Between a servo motor's flat housing top and its plastic power outlet, coolant has to be kept out. The outlet's rim is 36.5 × 30 mm with a 2 mm wall; its centre is the datum, +y to the rear. In front the wall has a notch, 10.2 mm wide at the rim, filled by the lead's rubber bush, which stands on the seal. Two feet of 5.6 mm stand down from it at x ±12.6, y −3.2, round the M3 screws, and hold it 0.8 mm off the housing. Inside, these must stay free: an earth washer of 6 mm at x 12, y 8.6; the barrel of its lug, 3.3 mm thick and 0.4 mm above the housing, from x 9.7, y 5.1 to x 7, y 1.1; a lead guard 15.1 mm wide from y 3.65 to 11.75; and its tongue, 10 mm wide, forward to y −11. Production is 50,000 motors a year, with one seal each.

Two flat faces at a set distance call for flat sheet, so the seal is cut from 1 mm NBR on a steel-rule die. The feet close it to 0.8 mm, a squeeze of a fifth, however hard the screws are turned. Under the lead's bush it is less, since the bush is rubber too and gives way; there a smear of silicone is needed on both faces of the seal, against the bush and against the housing.

The outline is the rim's, 36.5 × 30 mm. The band is 2.6 mm wide: it covers the 2 mm wall with 0.6 mm to spare, and leaves 0.65 mm to the earth washer and to the lead guard. Up to 0.5 mm of either can go, since a steel-rule die cuts rubber to about ±0.3 mm and the feet let the seal shift by 0.2 mm. A band of 3.2 mm would come within 0.05 mm of both parts, and could end up under the washer, whose teeth must bite the housing to earth the motor.

Round each foot the band widens into a pad with a 6 mm hole, 0.2 mm clear of the foot, and at least 1.9 mm of rubber about it. The pads also locate the seal while the cover goes on. Between them 15.4 mm stay open for the tongue. The earth lug's barrel runs past the rear inner corner of the pad beside it; with the 1 mm radius of the opening's other corners, it would dig up to 0.45 mm into the rubber. That corner is therefore rounded to 4 mm, which clears the barrel and keeps the 1.9 mm about the hole. Both pads have it, so that the seal fits either face up.

The model, in FreeCAD, shows the seal free, before the cover squeezes it.

```python
"""Gasket. Drawn free: the cover squeezes it by a fifth."""

import FreeCAD as App
import Part
from FreeCAD import Vector

M3_CLEAR = 3.4
HOUSING_END = 72
BOX_W = 36.5
BOX_L = 30
BOX_Y = HOUSING_END - BOX_L / 2
BOX_R = 0.8
BOX_SCREW_X = 12.6
BOX_SCREW_Y = 53.8
GASKET_T = 1
GASKET_BAND = 2.6  # keeps 0.65 from the earth washer and the lead guard
GASKET_WEB = 3.2  # of the pads, about the screws' clearance
PAD_CORNER_R = 4  # clears the earth lug's barrel
FOOT_HOLE = 6
OUTLET_SCREWS = [(side * BOX_SCREW_X, BOX_SCREW_Y - BOX_Y) for side in (-1, 1)]


def plate(width, length, x=0, y=0):
    return Part.makeBox(width, length, GASKET_T, Vector(x - width / 2, y - length / 2, 0))


def upright_edges(shape):
    return [e for e in shape.Edges if e.BoundBox.ZLength > GASKET_T / 2]


def gasket_opening():
    opening = plate(BOX_W - 2 * GASKET_BAND, BOX_L - 2 * GASKET_BAND)
    pad_w = BOX_W - 2 * BOX_SCREW_X + M3_CLEAR + 2 * GASKET_WEB
    pad_l = M3_CLEAR + 2 * GASKET_WEB
    for side in (-1, 1):
        opening = opening.cut(plate(pad_w, pad_l, side * BOX_W / 2, BOX_SCREW_Y - BOX_Y))
    for at_barrel, radius in ((False, 1), (True, PAD_CORNER_R)):  # the pads' rear inner corners come last
        corners = []
        for e in upright_edges(opening):
            c = e.CenterOfMass
            if (abs(c.x) < BOX_SCREW_X and c.y > BOX_SCREW_Y - BOX_Y) == at_barrel:
                corners.append(e)
        opening = opening.makeFillet(radius, corners)
    return opening


gasket = plate(BOX_W, BOX_L)
gasket = gasket.makeFillet(BOX_R, upright_edges(gasket))
gasket = gasket.cut(gasket_opening())
for x, y in OUTLET_SCREWS:
    gasket = gasket.cut(Part.makeCylinder(FOOT_HOLE / 2, GASKET_T, Vector(x, y, 0)))

result = gasket
Part.show(result)
```
